- Links shoulder and elbow of a small toy robot. The same piece should do for left and right: 100,000 a year, two a toy.
- Datum: where the shoulder axis, which is vertical, crosses the arm's horizontal mid-plane; mm.
- Shoulder: the torso's two shells close over the arm from above and below. Their faces are 5.5 from the datum, each with a 7 mm bore at least 5 deep. O-rings 4.5 x 1.5 in these bores must brake the joint; it swings out 90°, where the arm's body stops on the torso's side, 5.5 outward of the datum.
- Elbow: 29.5 toward the hand, axis left to right. Two forearm shells clamp round a 5 mm post, with faces 4.2 apart, and swing up 90°. Their round end has a 6.8 radius.
- Torso wall: 6.1 inward of the shoulder axis; outward there are 10 free, as the toy is 72 wide.
- Height in the pocket: 8.5 up and down.
- A child may pull with 70 N.

One shape for both sides means that top and bottom must match, so the arm is symmetric about its horizontal plane. It is ABS, injection moulded, parted through the trunnions and the tongue, and hollowed from its inner side to 1.8 mm walls.

Each trunnion has a 6.8 mm journal, 2.3 mm long with 2.2 in the bore, that carries the load. Beyond it a 4.5 mm neck holds the O-ring, which the 7 mm bore squeezes by about 18%. A 5.4 mm lip at the end keeps the ring on while the arm is laid into the torso.

The knuckle between the trunnions is 10.8 mm high, and the gap between the torso's faces 11 mm, so it is 0.1 mm clear of each face. A knuckle of 11 mm would have no play: slightly too high, it would jam, or hold the shells apart.

At the elbow a flat tongue, 4.2 mm thick and 10 mm wide, has a 5.2 mm eye. The forearm's shells squeeze it, so friction holds the pose. A 70 N pull on the 20 mm² beside the eye gives 3.5 MPa, little for ABS.

The body is 16 mm high and starts 6.9 mm from the elbow's axis, just clear of the forearm's round end. It ends 5.6 mm from the shoulder axis, and so meets the torso's side at 90°.

The part in CadQuery (millimetres):

```python
"""Upper arm. Symmetric, so it serves both sides; its trunnions lie between the torso's two shells.
X runs from the hand to the shoulder, Y up and Z outward; the brief's datum is at (209, 0, 26)."""

import math
import cadquery as cq

WALL = 1.8
DRAFT, RIB_DRAFT = 2, 0.6
PLAY = 0.2
RING_BORE = 4.5
RING_SEAT_D = 7
STEP_L = 1.8
RING_LIP = (5.4, 0.7)
SHOULDER_X = 209
ARM_MID = 26
ARM_IN = 20
SHOULDER_R = 5
SHOULDER_H = 5.5
ARM_KNUCKLE_H = SHOULDER_H - PLAY / 2  # stands 0.1 clear of each of the torso's faces
UPPER_ARM, UPPER_ARM_W, UPPER_ARM_SLOPE = (186.4, 203.4, -8, 8), 35.6, ((196, 35.6), (203.4, 31.2))
UPPER_ARM_PANEL = (190.5, 195, -4, 4)
SHOULDER_STUD = (200, 0)
TRUNNION_L = 2.2
ELBOW_X = 179.5
TONGUE_T = 4.2
TONGUE_R = 5
ARM_POST_D = 5

x0, x1, y0, y1 = UPPER_ARM
(slope_x, slope_z), (slope_x1, slope_z1) = UPPER_ARM_SLOPE
slope = (slope_z1 - slope_z) / (slope_x1 - slope_x)


def pad(x0, x1, y0, y1, base, top, taper=DRAFT):
    """A rectangle extruded from base to top with draft."""
    plane = cq.Plane(((x0 + x1) / 2, (y0 + y1) / 2, base), (1, 0, 0), (0, 0, top - base))
    return cq.Workplane(plane).rect(x1 - x0, y1 - y0).extrude(abs(top - base), taper=taper)


def block(x0, x1, y0, y1, z0, z1):
    return cq.Workplane("XY", origin=(x0, y0, z0)).box(x1 - x0, y1 - y0, z1 - z0, centered=False)


def slope_height(x):
    """The height of the sloping facet at x."""
    return slope_z + slope * (x - slope_x)


def under_facets(body, wall=0):
    """The part of a body that lies under the slope and the two bevels, each moved inward by wall."""
    drop = wall * math.hypot(1, slope)
    under_slope = (
        cq.Workplane("XZ")
        .polyline([(170, 0), (220, 0), (220, slope_height(220) - drop), (170, slope_height(170) - drop)])
        .close()
        .extrude(20, both=True)
    )
    peak = UPPER_ARM_W - 2.5 + y1 - wall * math.sqrt(2)
    under_bevels = (
        cq.Workplane("YZ", origin=(170, 0, 0))
        .polyline([(-40, peak - 40), (40, peak - 40), (0, peak)])
        .close()
        .extrude(50)
    )
    return body.intersect(under_slope).intersect(under_bevels)


def dome(plane, d, height, sunk=0.4):
    """A rivet head on a plane, its foot sunk into the wall."""
    radius = (d * d / 4 + height * height) / (2 * height)
    ball = cq.Workplane(plane).workplane(offset=height - radius).sphere(radius)
    return ball.intersect(cq.Workplane(plane).workplane(offset=-sunk).circle(d).extrude(sunk + 2 * height))


def eye_tongue(x, x_root, radius):
    """A flat tongue with an eye, which the forearm's shells squeeze."""
    length = TONGUE_T / 2
    spread = length * math.tan(math.radians(RIB_DRAFT))
    hole_r = (ARM_POST_D + PLAY) / 2
    at, up = cq.Vector(x, 0, ARM_MID), cq.Vector(0, 0, 1)
    half = (
        cq.Workplane(obj=cq.Solid.makeCone(radius, radius - spread, length, at, up))
        .union(pad(x, x_root, -radius, radius, ARM_MID, ARM_MID + length, RIB_DRAFT))
        .cut(cq.Workplane(obj=cq.Solid.makeCone(hole_r, hole_r + spread, length, at, up)))
    )
    return half.union(half.mirror("XY", (0, 0, ARM_MID)))


def upper_arm_skin():
    knuckle = (
        cq.Workplane("XZ")
        .moveTo(x1 - 2, ARM_MID - SHOULDER_R)
        .lineTo(SHOULDER_X, ARM_MID - SHOULDER_R)
        .threePointArc((SHOULDER_X + SHOULDER_R, ARM_MID), (SHOULDER_X, ARM_MID + SHOULDER_R))
        .lineTo(x1 - 2, ARM_MID + SHOULDER_R)
        .close()
        .extrude(8, both=True)
    )
    cheeks = (x1 - 3, SHOULDER_X + 6, -ARM_KNUCKLE_H, ARM_KNUCKLE_H)
    knuckle = knuckle.intersect(
        pad(*cheeks, ARM_MID, ARM_MID + 6, RIB_DRAFT).union(pad(*cheeks, ARM_MID, ARM_MID - 3.5, RIB_DRAFT))
    )
    stud_plane = cq.Plane(
        (*SHOULDER_STUD, slope_height(SHOULDER_STUD[0])), xDir=(1, 0, slope), normal=(-slope, 0, 1)
    )
    return (
        under_facets(pad(*UPPER_ARM, ARM_MID, UPPER_ARM_W))
        .union(pad(*UPPER_ARM, ARM_MID, ARM_IN, taper=1))
        .union(knuckle)
        .cut(block(x0 + 2, x0 + 2.8, y0, y1, UPPER_ARM_W - 0.5, UPPER_ARM_W + 1))
        .cut(block(*UPPER_ARM_PANEL, UPPER_ARM_W - 0.4, UPPER_ARM_W + 1))
        .union(dome(stud_plane, 4.4, 0.9))
    )


def stepped_trunnion():
    """A journal, beyond it the seat of a friction ring, and the lip that holds the ring."""
    journal, seat = RING_SEAT_D / 2 - PLAY / 2, RING_BORE / 2
    (lip_d, lip_l), groove = RING_LIP, TRUNNION_L + STEP_L
    length = groove + lip_l
    seat_end = seat + 0.05 * (1 - STEP_L / (length - 0.3 - TRUNNION_L))
    profile = [
        (0, -0.5),
        (journal, -0.5),
        (journal, TRUNNION_L - 0.3),
        (journal - 0.3, TRUNNION_L),
        (seat + 0.05, TRUNNION_L),
        (seat_end, groove),
        (lip_d / 2, groove),
        (lip_d / 2, groove + 0.3),
        (lip_d / 2 - 0.4, length),
        (0, length),
    ]
    return (
        cq.Workplane("XY", origin=(SHOULDER_X, 0, ARM_MID))
        .polyline([(r, SHOULDER_H + h) for r, h in profile])
        .close()
        .revolve(360, (0, 0, 0), (0, 1, 0))
    )


trunnion = stepped_trunnion()
arm_room = under_facets(
    pad(x0 + WALL, x1 - WALL, y0 + WALL, y1 - WALL, ARM_IN - 0.01, UPPER_ARM_W - WALL, taper=1), WALL
)
knuckle_room = pad(
    x1 - 4, SHOULDER_X + 2.2, WALL - ARM_KNUCKLE_H, ARM_KNUCKLE_H - WALL, ARM_IN - 0.01, ARM_MID + 2.8, taper=1
)

result = (
    upper_arm_skin()
    .union(trunnion)
    .union(trunnion.mirror("XZ"))
    .union(eye_tongue(ELBOW_X, x0 + 1, TONGUE_R))
    .cut(arm_room)
    .cut(knuckle_room)
)
```
